Below the knee motor of an exoskeleton, this part carries the lower leg. It must bring the drive from outside the knee in towards the calf.

Distances run down the leg from the knee axis.

- Knee hub: 12 mm pilot, nine M4 on a 24 mm circle, a 3 mm dowel 14.5 mm above the axis. The thigh's eye, 40 mm in radius, turns 1 mm inboard.
- Stop pin: 10 mm seat, 25 mm from the axis, 47.5° to one side; the other side on the other leg.
- Joint cap: two M3, 24 mm before and behind the axis.
- Calf saddle: seat slanted 20° inward; two M5 at 145 and 167 mm.
- Sliding strut: 34 mm wide, parallel to the leg; its outer face is 62 mm inboard of the knee's mounting face. Two M6 at 240 and 270 mm, flush outside.
- Loads: 60 N·m at the knee; 100 N sideways, 556 mm down.
- 200 a year, one design for both legs.

The sideways knock decides the thickness. At the saddle's screw holes it gives 41 N·m; with 8 mm plate, 33 mm wide net of the hole, that is 115 MPa. The stop-pin seats and the sunk M6 holes reach about 125. The knee's 60 N·m acts on edge and adds some 20.

I cut the link flat and joggle it with two opposite 20° bends, which step it 62 mm inboard. 5052-H32 takes the 12 mm inside radius cold, and typically yields at about 190 MPa; annealed 5052, at about 90, would stay bent after the knock. The first bend is 50 mm from the axis, clear of the thigh's eye. The bar tapers from 44 mm to the strut's 34.

The eye has two stop-pin seats, so one piece serves both legs. Pilot and dowel together would fight over any error in their distance. The dowel's hole is therefore milled to a slot, 3.02 × 3.62 mm, that points at the pilot: it fixes the angle and leaves the distance free. The M6 holes are countersunk on the outside.

CAD program (CadQuery, mm):

```python
"""Shank link.

The slanted middle lies flat, with its outer face on z = 0 and z inboard. x runs down the flat blank from the knee axis,
so holes below the first bend have a larger x here than their distance down the leg.
"""

from math import cos, radians, sin
import cadquery as cq

SIDES = (-1, 1)


def polar(radius, angle):
    return radius * cos(radians(angle)), radius * sin(radians(angle))


def circle_of(diameter, count, start=0):
    return [polar(diameter / 2, start + 360 * k / count) for k in range(count)]


def k_factor(radius, t):
    return 0.38 if radius <= t else 0.43 if radius <= 3 * t else 0.5


def allowance(angle, radius, t):
    return radians(abs(angle)) * (radius + k_factor(radius, t) * t)


def swung(bend, t):
    """Where a bend carries its flange. A bend is (point on its line, way to the flange, angle, inside radius)."""
    (x, y), way, angle, radius = bend
    line = cq.Location((x, y, 0), (0, 0, 1), way)
    half, high = allowance(angle, radius, t) / 2, t + radius if angle > 0 else -radius
    turn = cq.Location((-half, 0, high), (0, 1, 0), -angle)
    return line * turn * cq.Location((-half, 0, -high)) * line.inverse


CLEAR = {4: 4.5, 5: 5.5, 6: 6.6}
SUNK = 2.24
HUB_PILOT = 12
HUB_HOLES, HUB_DOWEL, HUB_DOWEL_D = circle_of(24, 9), (-14.5, 0), 3  # the knee hub's screws and dowel
DOWEL_SLOT_W, DOWEL_FLOAT = HUB_DOWEL_D + 0.02, 0.3
OUT_T, OUT_EYE = 8, 70  # the link's thickness and eye
STOP_R = 25
STOP_SEAT = 10
KNEE_RANGE = (-5, 100)
CAP_HOLES = circle_of(48, 2, 90)
SADDLE_SCREWS = [(152, 0), (176, 0)]
SLANT = 20
BEND_R = 12
SHANK_END = 292
SHANK_BENDS, SHANK_SCREWS = [((50, 0), 180, SLANT, BEND_R), ((231, 0), 0, -SLANT, BEND_R)], [(250, 0), (280, 0)]
SHANK_EYE = swung(SHANK_BENDS[0], OUT_T)
SHANK_LAP = swung(SHANK_BENDS[1], OUT_T)
STRUT_W = 34
END_R = 8


def knee_stop(side):
    return polar(STOP_R, -side * sum(KNEE_RANGE) / 2)


# The link tapers to the strut's width
wide, narrow, lap = 22, STRUT_W / 2, SHANK_BENDS[1][0][0] - 10
half = allowance(SLANT, BEND_R, OUT_T) / 2
eye_end, middle_start = SHANK_BENDS[0][0][0] - half, SHANK_BENDS[0][0][0] + half
middle_end, lap_start = SHANK_BENDS[1][0][0] - half, SHANK_BENDS[1][0][0] + half

# Slanted middle
middle = (
    cq.Workplane("XY")
    .polyline([
        (middle_start, -wide), (80, -wide), (lap, -narrow), (middle_end, -narrow),
        (middle_end, narrow), (lap, narrow), (80, wide), (middle_start, wide),
    ])
    .close()
    .extrude(OUT_T)
    .pushPoints(SADDLE_SCREWS)
    .circle(CLEAR[5] / 2)
    .cutBlind(OUT_T)
)

# Knee eye, with the output hub's pilot, nine M4 and a dowel that clocks it
eye_plane = cq.Plane(SHANK_EYE)
eye = (
    cq.Workplane(eye_plane)
    .circle(OUT_EYE / 2)
    .extrude(OUT_T)
    .union(cq.Workplane(eye_plane).moveTo(eye_end / 2, 0).rect(eye_end, 2 * wide).extrude(OUT_T))
    .pushPoints([(0, 0)])
    .circle(HUB_PILOT / 2)
    .cutBlind(OUT_T)
    .pushPoints(HUB_HOLES)
    .circle(CLEAR[4] / 2)
    .cutBlind(OUT_T)
    # Points at the pilot: its flanks clock the link, and the dowel's distance from the pilot is free
    .pushPoints([HUB_DOWEL])
    .slot2D(2 * DOWEL_FLOAT + DOWEL_SLOT_W, DOWEL_SLOT_W)
    .cutBlind(OUT_T)
    .pushPoints([knee_stop(s) for s in SIDES])  # one for each leg
    .circle(STOP_SEAT / 2)
    .cutBlind(OUT_T)
    .pushPoints(CAP_HOLES)  # tapped M3
    .circle(3 / 2)
    .cutBlind(OUT_T)
)

# Lap on the strut
foot = (
    cq.Workplane(cq.Plane(SHANK_LAP))
    .moveTo(lap_start, -narrow)
    .lineTo(SHANK_END - END_R, -narrow)
    .tangentArcPoint((SHANK_END, -narrow + END_R), relative=False)
    .lineTo(SHANK_END, narrow - END_R)
    .tangentArcPoint((SHANK_END - END_R, narrow), relative=False)
    .lineTo(lap_start, narrow)
    .close()
    .extrude(OUT_T)
)

# Bends
upper_bend = (
    cq.Workplane("YZ", origin=(middle_start, 0, 0))
    .moveTo(0, OUT_T / 2)
    .rect(2 * wide, OUT_T)
    .revolve(SLANT, (0, OUT_T + BEND_R, 0), (1, OUT_T + BEND_R, 0))
)
lower_bend = (
    cq.Workplane("YZ", origin=(middle_end, 0, 0))
    .moveTo(0, OUT_T / 2)
    .rect(2 * narrow, OUT_T)
    .revolve(SLANT, (0, -BEND_R, 0), (1, -BEND_R, 0))
)

link = middle.union(upper_bend).union(eye).union(lower_bend).union(foot)

# Countersunk lap screws, from the outer face
outer_face = cq.Plane(SHANK_LAP * cq.Location((0, 0, 0), (1, 0, 0), 180))
link = (
    link.copyWorkplane(cq.Workplane(outer_face))
    .pushPoints(SHANK_SCREWS)
    .cskHole(CLEAR[6], SUNK * 6, 90)
)

result = link
```
